- Keeps the lights of a toy robot's two eyes and mouth apart, and forms the dark middle of each eye.
- Datum: x across, y up from the head's middle, z forward.
- In front: a milky light guide with its back at z 34.7. Its plate is 70.4 wide from y -6.2 to 24.2, with a chin 28 wide down to y -28. Round holes of 20.4 at (±20, 9) are for the dark middles; the lit rings round them are 26 across. The smile is 2.3 wide, on a 140° arc of radius 9.7 below (0, -15).
- The face's surface: radius 250 from top to bottom, crown at z 39.
- Behind: a lamp board with its front at z 23.5; screw heads 4.4 across at (0, 23.5) and (11.5, -32.5).
- The eyes' middles can be pressed by a finger.
- The rings should show no shadows.
- 100,000 a year.

Each dark middle is an island inside a ring of light, so something has to cross the ring to hold it, and that would throw a shadow. I carry each one on three thin spokes that dip 3 mm behind the plate, where light can close in again in front of them. Each spoke also has a leg that stands on the lamp board, so a finger's push goes into the board and doesn't bend the spokes.

Black ABS stops the light. One moulding holds everything: a 1.3 plate with the light guide's outline, round wells of 29 behind the eyes and a flat-sided one behind the smile. The wells reach back to z 23.55, almost touching the board, so no colour leaks across.

The middles are hollow caps of 1.3 wall, 20.1 across, and their fronts follow the face's curve.

The part in CadQuery (millimetres):

```python
"""Baffle. It masks the middle of each eye, and its wells keep the lights apart. Each pupil stands on the board on three legs."""

from math import cos, radians, sin, tan
import cadquery as cq

WALL = 1.5
DRAFT, RIB_DRAFT = 1, 0.6
PLAY = 0.15  # between mouldings, a side
BOARD_T = 1.0
FACE_Z = 39
FACE_R = 250
EYE, EYE_R, PUPIL_R = (20, 9), 13.2, 10.2
SMILE_Y, SMILE_R, SMILE_W, SMILE_ARC = -15, 9.7, 2.6, 140
DIFFUSER_Z = 36
SHEET = 1.3
FACE_BOARD_Z = 22.5
SPOKES = (90, 210, 330)
SPOKE_SUNK = 3


def block(x0, x1, y0, y1, r=0):
    sketch = cq.Sketch().push([((x0 + x1) / 2, (y0 + y1) / 2)]).rect(x1 - x0, y1 - y0).reset()
    return sketch.vertices().fillet(r).reset() if r else sketch


def drafted(sketch, z0, z1, draft=DRAFT):
    """The sketch at z0, raised or sunk to z1. It narrows by the draft on the way."""
    solid = cq.Workplane("XY").placeSketch(sketch).extrude(abs(z1 - z0), taper=draft)
    if z1 < z0:
        solid = solid.mirror("XY")
    return solid.translate((0, 0, z0))


def post(d, root, tip, draft=RIB_DRAFT):
    """A boss, pin or cored hole along z, of diameter d at its tip."""
    height = abs(tip - root)
    return cq.Workplane(obj=cq.Solid.makeCone(
        d / 2 + height * tan(radians(draft)), d / 2, height,
        cq.Vector(0, 0, root), cq.Vector(0, 0, 1 if tip > root else -1),
    ))


def rib(x0, x1, y0, y1, root, tip, draft=RIB_DRAFT):
    """A rib or cored slot along z, with these sizes at its tip."""
    grow = abs(tip - root) * tan(radians(draft))
    return drafted(block(x0 - grow, x1 + grow, y0 - grow, y1 + grow), root, tip, draft)


def face_curve(inset=0):
    """All that lies behind the face's convex surface."""
    return cq.Workplane("YZ", origin=(-100, 0, FACE_Z - FACE_R)).circle(FACE_R - inset).extrude(200)


def smile_face():
    """The smile's outline, an arced slot about the workplane's origin."""
    s, c = sin(radians(SMILE_ARC / 2)), cos(radians(SMILE_ARC / 2))
    half = SMILE_W / 2
    outer, inner = SMILE_R + half, SMILE_R - half
    end_x, end_y = SMILE_R * s + half * c, -SMILE_R * c + half * s
    return (
        cq.Workplane("XY", origin=(0, SMILE_Y, back))
        .moveTo(-outer * s, -outer * c)
        .threePointArc((0, -outer), (outer * s, -outer * c))
        .threePointArc((end_x, end_y), (inner * s, -inner * c))
        .threePointArc((0, -inner), (-inner * s, -inner * c))
        .threePointArc((-end_x, end_y), (-outer * s, -outer * c))
        .close()
    )


EYES = [EYE, (-EYE[0], EYE[1])]


def light_plate():
    """The outline of diffuser and baffle: round both eyes and down to the smile."""
    x, top, low, chin = EYE[0] + EYE_R + 2, EYE[1] + EYE_R + 2, EYE[1] - EYE_R - 2, SMILE_Y - SMILE_R - 3.3
    points = [(-x, top), (-x, low), (-14, low), (-14, chin), (14, chin), (14, low), (x, low), (x, top)]
    return cq.Sketch().polygon(points + points[:1]).vertices().fillet(5).reset()


BAFFLE_Z = DIFFUSER_Z - SHEET


def over_eyes(shape):
    shapes = cq.Workplane("XY")
    for x, y in EYES:
        shapes = shapes.union(shape.translate((x, y, 0)))
    return shapes


def over_spokes(shape):
    shapes = cq.Workplane("XY")
    for angle in SPOKES:
        shapes = shapes.union(shape.rotate((0, 0, 0), (0, 0, 1), angle))
    return over_eyes(shapes)


def pupils(inset=0):
    body = over_eyes(post(2 * (PUPIL_R - PLAY - inset), BAFFLE_Z - SHEET, FACE_Z + 1, DRAFT))
    return body.intersect(face_curve(inset))


def spoke_dips():
    """The spokes that carry a pupil dip under the eye's ring, so that they throw no shadow on it."""
    return over_spokes(rib(PUPIL_R + 0.45, EYE_R - 0.15, -0.8, 0.8, BAFFLE_Z - SHEET + 0.1, BAFFLE_Z - SHEET - SPOKE_SUNK))


back, board_face = BAFFLE_Z - SHEET, FACE_BOARD_Z + BOARD_T + 0.05
well_y0, well_y1 = SMILE_Y - SMILE_R - 2.9, SMILE_Y + 2.2

eye_well = post(2 * (EYE_R + 1.3), back, board_face).cut(post(2 * (EYE_R + 0.1), board_face, back, DRAFT))
smile_well = drafted(block(-12.7, 12.7, well_y0, well_y1, 3), back, board_face, RIB_DRAFT).cut(
    drafted(block(-12.7 + 1.1, 12.7 - 1.1, well_y0 + 1.1, well_y1 - 1.1, 3 - 1.1), board_face, back, RIB_DRAFT)
)
eye_ring = post(2 * EYE_R, BAFFLE_Z, back).cut(post(2 * (PUPIL_R + 0.3), back, BAFFLE_Z))

result = (
    drafted(light_plate(), back, BAFFLE_Z)
    .union(pupils())
    .union(over_eyes(eye_well))
    .union(smile_well)
    .cut(pupils(SHEET))
    .union(over_spokes(rib(PUPIL_R, EYE_R + 0.7, -0.5, 0.5, back, back - SPOKE_SUNK - WALL)))
    .union(over_spokes(rib(PUPIL_R - 1.1, PUPIL_R + 0.15, -0.7, 0.7, back, board_face)))
    .cut(over_eyes(eye_ring))
    .cut(spoke_dips())
    .cut(smile_face().extrude(SHEET))
)
```
